The upper run of a rubber crawler track would rise into the platform above it. A free-running roller on the track's outside holds it down.

- The track is 75 mm wide and runs at up to 8.3 m/min. Cross lugs 14.5 mm high and 40 mm apart meet the roller.
- The track turns through about 31 degrees under it, with a pull of about 750 N.
- The roller turns on a fixed stainless axle of 19.95 mm, with 70.6 mm between its shoulder and a washer.
- A frame member's rear face stands 53 mm ahead of the axle.
- Water and grit come round with the track. No greasing.
- The yearly need is 300.

The force on the roller is 2 x 750 x sin 15.5 = 400 N. On a 20 mm axle over 70 mm that is 0.3 MPa, at about 33 rpm. Acetal runs dry on stainless steel at such a load, so the roller is its own bearing: one piece turned from bar, with a 20.1 mm bore and no bushes or seals.

The diameter decides how rough it runs. Between lugs 40 mm apart, an 80 mm roller sinks 40 - sqrt(40² - 20²) = 5.4 mm, while a 60 mm one would sink 7.6. Eighty still leaves 13 mm to the frame member.

It is 70 mm long, which gives 0.6 mm of end play and nearly covers the track. Edges have 1 mm chamfers.

The part in CadQuery (millimetres):

```python
"""Press roller."""

import cadquery as cq

PIN = 20
PRESS_D = 80


def turn(profile):
    """Revolves (diameter, z) corners about z."""
    return (
        cq.Workplane("XZ")
        .polyline([(d / 2, z) for d, z in profile])
        .close()
        .revolve(360, (0, 0, 0), (0, 1, 0))
    )


def sleeve(d, bore, length, edge=0.4):
    return turn([
        (bore + 2 * edge, 0),
        (d - 2 * edge, 0),
        (d, edge),
        (d, length - edge),
        (d - 2 * edge, length),
        (bore + 2 * edge, length),
        (bore, length - edge),
        (bore, edge),
    ])


PRESS_W = 70

result = sleeve(PRESS_D, PIN + 0.1, PRESS_W, 1)
```
